A lithium pouch cell lies flat in the belly of a toy robot and must neither rattle nor be squeezed hard when it ages. Two equal pads go on top of it.

The cell is 32.5 wide, 25 deep and 9 thick, and may swell by a tenth. The bay's ceiling is 6.2 mm above the new cell. The pads' centres are 8.6 mm either side of the bay's midline and 11.8 behind the cell's front edge. Between them, on the midline, lies a cable plug 5.8 wide and 13 long, which should not rattle either. The cell's leads cross its top from 20 mm behind the front edge. On the narrower side the cell's top ends 15.5 mm from the midline.

The pads are put on by hand before the cell goes in. We use 200,000 a year.

Thickness is the choice that counts. At 7 mm the pad is squeezed by 0.8 in the 6.2 mm gap, or 11%, which is enough to hold the cell. When the cell has swollen by 0.9 the gap is 5.3 and the squeeze 24%. Soft foam still gives at that, where a solid block would press on the pouch.

I make it 12 wide and 13 long. The two pads then stand 5.2 mm apart and grip the 5.8 mm plug by 0.3 on each side, along almost its whole length. They end 14.6 mm from the midline, still on the cell, and stay clear of the leads.

The pad is cut from self-adhesive sheet with a steel-rule die, so it sticks to the cell and both go in together. The corners are rounded by 1 mm. Both pads are the same, so there is no left or right to mix up.

The model, in CadQuery:

```python
"""Foam pad."""

import cadquery as cq

FOAM = (12, 13, 7)


def block(w, d, h, r=0):
    body = cq.Workplane("XY").box(w, d, h, centered=(True, True, False))
    return body.edges("|Z").fillet(r) if r else body


result = block(*FOAM, 1)
```
